Each pole of a slide-on 18 V battery needs a fixed contact in a plastic holder. It carries up to 26 A for short times. A 30 A fuse comes after the plus contact.

Take the fixing screw, a 2.2 mm tapping screw in a flat boss, as the origin, with the boss's face at height 0. The battery arrives along x. Its contact slot takes a 0.91 mm blade, lies 5 mm to one side of the screw, and runs from x = 8 to 21 and from height 3.1 to 11.3. On the way, at x = 5.7, stands a 2 mm plastic wall with a slot 1.2 mm wide, open at the top, whose floor is at height 3.

A 2.5 mm² copper lead must be joined to the part. Packs are changed many times a day, and the plastic may creep under the screw. We use 1,000 a year, half for each pole.

Brass C260 conducts well, bends without cracking and is stiff enough to enter a spring contact again and again. The blade is laser-cut from 0.91 mm sheet, bent once and tinned for soldering and for clean contact.

A foot 8 mm wide lies on the boss, and the upright carries a tongue that reaches x = 20, 1 mm short of the slot's end. The tongue stands from height 3.5 to 11, so it clears the slot and the wall's floor. Its section is 7.5 × 0.91 = 6.8 mm², or 3.8 A/mm² at 26 A. The corners of its tip are cut off to lead it in.

One screw alone would let the blade turn. The slotted wall holds the tongue and prevents that.

The lead is soldered into a 2.2 mm hole in the upright. No current passes the screw, so the joint stays good even if the plastic creeps and the screw loosens.

CAD program (FreeCAD, mm):

```python
"""Contact blade. The foot lies on z = 0, the blade stands in the plane y = 0 and reaches toward +x. The fixing screw's axis is at x = 0, y = 5."""

import math

import FreeCAD as App
import Part
from FreeCAD import Vector

BLADE_T = 0.91
BLADE_H = 11
BLADE_L = 24
BLADE_FOOT = 8
BLADE_BEND = 1
BLADE_HOLE, SOLDER_HOLE, SOLDER_AT = 2.4, 2.2, (-1, 7.5)


def outline(points, y=0):
    """A closed face of straight lines through the points, (x, z) at the given y."""
    corners = [Vector(x, y, z) for x, z in points]
    return Part.Face(Part.makePolygon(corners + corners[:1]))


def blade_tongue():
    tip, low = BLADE_L - BLADE_FOOT / 2, 3.5
    return [(BLADE_FOOT / 2, low), (tip - 1.5, low), (tip, low + 1.5), (tip, BLADE_H - 1.5), (tip - 1.5, BLADE_H), (BLADE_FOOT / 2, BLADE_H)]


half, bend = BLADE_T / 2, BLADE_BEND + BLADE_T


def angle_point(y, z):
    return Vector(-BLADE_FOOT / 2, y, z)


# both bends share one centre
centre_y, centre_z = half + BLADE_BEND, bend
diagonal = math.sqrt(0.5)

foot_low = angle_point(BLADE_FOOT + 1, 0)
outer_start = angle_point(centre_y, 0)
outer_mid = angle_point(centre_y - bend * diagonal, centre_z - bend * diagonal)
outer_end = angle_point(-half, centre_z)
top_back = angle_point(-half, BLADE_H)
top_front = angle_point(half, BLADE_H)
inner_start = angle_point(half, centre_z)
inner_mid = angle_point(centre_y - BLADE_BEND * diagonal, centre_z - BLADE_BEND * diagonal)
inner_end = angle_point(centre_y, BLADE_T)
foot_high = angle_point(BLADE_FOOT + 1, BLADE_T)

angle = Part.Wire([
    Part.LineSegment(foot_low, outer_start).toShape(),
    Part.Arc(outer_start, outer_mid, outer_end).toShape(),
    Part.LineSegment(outer_end, top_back).toShape(),
    Part.LineSegment(top_back, top_front).toShape(),
    Part.LineSegment(top_front, inner_start).toShape(),
    Part.Arc(inner_start, inner_mid, inner_end).toShape(),
    Part.LineSegment(inner_end, foot_high).toShape(),
    Part.LineSegment(foot_high, foot_low).toShape(),
])
part = Part.Face(angle).extrude(Vector(BLADE_FOOT, 0, 0))

tongue = outline(blade_tongue(), -half).extrude(Vector(0, BLADE_T, 0))
part = part.fuse(tongue).removeSplitter()

screw_hole = Part.makeCylinder(BLADE_HOLE / 2, 3 * BLADE_T, Vector(0, BLADE_FOOT / 2 + 1, -BLADE_T))
# the lead is soldered into this hole, so no current passes the screw
solder_hole = Part.makeCylinder(SOLDER_HOLE / 2, 2 * BLADE_T, Vector(SOLDER_AT[0], -BLADE_T, SOLDER_AT[1]), Vector(0, 1, 0))

result = part.cut(screw_hole).cut(solder_hole)
Part.show(result)
```
